A 12 W touchscreen sits in an upright arch on a truck, and this part closes the arch behind it. From the screen's centre, the arch's legs have their inner faces 307 mm to each side. The sheet panel in front has a top and a bottom flange that reach back to 138 mm above and below the centre; their rear edges are level with the screen's back. That back measures 380 × 224 mm and has four M4 threads on a 100 mm square, and the screen's bezel overlaps the front panel's opening. 300 are made a year, and people see this side.

The flange edges and the screen's back lie within 1 mm of one plane, so a flat sheet serves both. I laser-cut it from 2 mm DC01 and coat it.

It measures 612 × 276 mm: 1 mm short of each leg, and level with the flanges above and below. Four 4.5 mm holes match the screen's threads. Their screws join the cover to the screen, with the front panel and the flanges caught between bezel and sheet. With the bezel straight on the panel, they wouldn't clamp the screen: the sheet would already touch its back, so no gap would be left to pull up, and flanges 0.3 mm short would leave the screen 0.3 mm loose. So I have a strip of solid rubber, 1 mm thick and 8 mm wide, stuck behind the bezel all round. It sets the screen's back 1 mm short of the flange edges, so that the screws bow the sheet inward and draw the bezel against the front panel. Flanges 0.3 mm short still leave them 0.7 mm to pull up.

Two groups of six slots, each slot 70 × 4 mm, open part of the screen's back to the air, to help it shed its 12 W. They lie 135 mm to each side of the centre, clear of the screws, and leave strips of 10 mm between them.

The model, in FreeCAD:

```python
"""Screen back. z counts from the floor, with the screen's centre at x = 0, z = 1048; the face at y = 0 lies toward the screen."""

import FreeCAD as App
import Part
from FreeCAD import Vector

SIDES = (-1, 1)
CLEAR = {3: 3.4, 4: 4.5, 5: 5.5, 6: 6.6, 8: 9, 10: 11, 12: 13.5, 16: 17.5}  # ISO 273 medium
VENT_W = 4
ARCH_X = (307, 337)
SKIN_T = 2
SCREEN_PANEL = (910, 1186)
SCREEN_Z = 1048
VESA = 100


def span(pair):
    return pair[1] - pair[0]


def corners(u, v, at=(0, 0)):
    return [(at[0] + s * u, at[1] + t * v) for s in SIDES for t in SIDES]


def panel(u, v, radius):
    """A sheet between two pairs, with round corners."""
    sheet = Part.makeBox(span(u), SKIN_T, span(v), Vector(u[0], 0, v[0]))
    return sheet.makeFillet(radius, [e for e in sheet.Edges if abs(e.Length - SKIN_T) < 1e-6])


def holes(d, points):
    """Cutters for round holes."""
    return [Part.makeCylinder(d / 2, SKIN_T, Vector(x, 0, z), Vector(0, 1, 0)) for x, z in points]


def slot(length, width, x, z):
    """Cutter for a slot along x, with its overall length."""
    r = width / 2
    a = length / 2 - r
    p1, p2 = Vector(x - a, 0, z - r), Vector(x + a, 0, z - r)
    p3, p4 = Vector(x + a, 0, z + r), Vector(x - a, 0, z + r)
    wire = Part.Wire([
        Part.LineSegment(p1, p2).toShape(),
        Part.Arc(p2, Vector(x + a + r, 0, z), p3).toShape(),
        Part.LineSegment(p3, p4).toShape(),
        Part.Arc(p4, Vector(x - a - r, 0, z), p1).toShape(),
    ])
    return Part.Face(wire).extrude(Vector(0, SKIN_T, 0))


def make_screen_back():
    back = panel((1 - ARCH_X[0], ARCH_X[0] - 1), SCREEN_PANEL, 2)
    cutters = holes(CLEAR[4], corners(VESA / 2, VESA / 2, (0, SCREEN_Z)))  # the screws bow the sheet by 1 mm, as thick as the rubber behind the bezel
    for s in SIDES:
        for i in range(6):
            cutters.append(slot(70, VENT_W, s * 135, SCREEN_Z + 14 * (i - 2.5)))
    return back.cut(cutters)


result = make_screen_back()
Part.show(result)
```
